A grinding table tilts 0 to 60° about this part, which stays fixed to the base. Take the middle of its axis as datum.

The base holds it in a 90° V, 62.3 mm long and centred, with M5 x 16 screws from below at 0 and ±20; their heads seat 9 mm below the roll's underside. The outside must match the gauge roll at 15.875 mm. On each side a hardened sleeve of the same diameter turns with the table. Its inner face is at 31.78 and its blind bore is 9.52 diameter and 15.5 deep. The sleeves must be located sideways with a few hundredths of play.

A strap on the right locks the table, so the right-hand sleeve can load its bearing with 1.6 kN. The movement is slow and oiled. 200 a year.

The part is a fixed body with a bearing pin at each end, in one piece so that all three diameters are ground on one axis. It is 16MnCr5, turned, tapped, case-hardened and ground.

The body is 15.875 mm across and 63.5 long, so its shoulders leave each sleeve 0.03 mm of side play. The pins are 9.5 mm in the 9.52 bores and 14 long, 1.5 short of the bores' ends. A relief 2 mm wide and 8.7 across lets the wheel finish at the shoulder. That is the weakest section: 1.6 kN at the bearing's middle, 7.75 mm out, gives 12.4 Nm and 192 MPa, which is low for this steel.

Three M5 threads, 8.5 deep, take the screws from below.

The model, in CadQuery:

```python
"""Hinge roll."""

import cadquery as cq

INCH = 25.4
M5 = (5, 0.8, 4.2)
PILOT = 2.5  # a tap drill goes this much deeper than its thread
ROLL_D = 5 / 8 * INCH
HINGE_L, PIN_D, PIN_L = 63.5, 9.5, 14
PIN_RELIEF_D, PIN_RELIEF_W = 8.7, 2
HINGE_SCREWS = (-20, 0, 20)
ROLL_TAP = 8.5


def tapped(places, thread, depth):
    """The cutter for a blind tapped hole at each point of a workplane."""
    threads = places.circle(thread[0] / 2).extrude(depth)
    pilots = places.circle(thread[2] / 2).extrude(depth + PILOT)
    return threads.union(pilots)


roll = (
    cq.Workplane("YZ")
    .cylinder(HINGE_L + 2 * PIN_L, PIN_D / 2)
    .faces("<X or >X")
    .edges()
    .chamfer(0.5)
)
roll = roll.union(cq.Workplane("YZ").cylinder(HINGE_L, ROLL_D / 2))

# wheel reliefs at the shoulders
reliefs = (
    cq.Workplane("XY")
    .pushPoints([(s * (HINGE_L + PIN_RELIEF_W) / 2, PIN_D / 2) for s in (-1, 1)])
    .rect(PIN_RELIEF_W, PIN_D - PIN_RELIEF_D)
    .revolve(360, (0, 0, 0), (1, 0, 0))
)
roll = roll.cut(reliefs)

screws = cq.Workplane("XY", origin=(0, 0, -ROLL_D / 2)).pushPoints(
    [(x, 0) for x in HINGE_SCREWS]
)
roll = roll.cut(tapped(screws, M5, ROLL_TAP))

result = roll
```
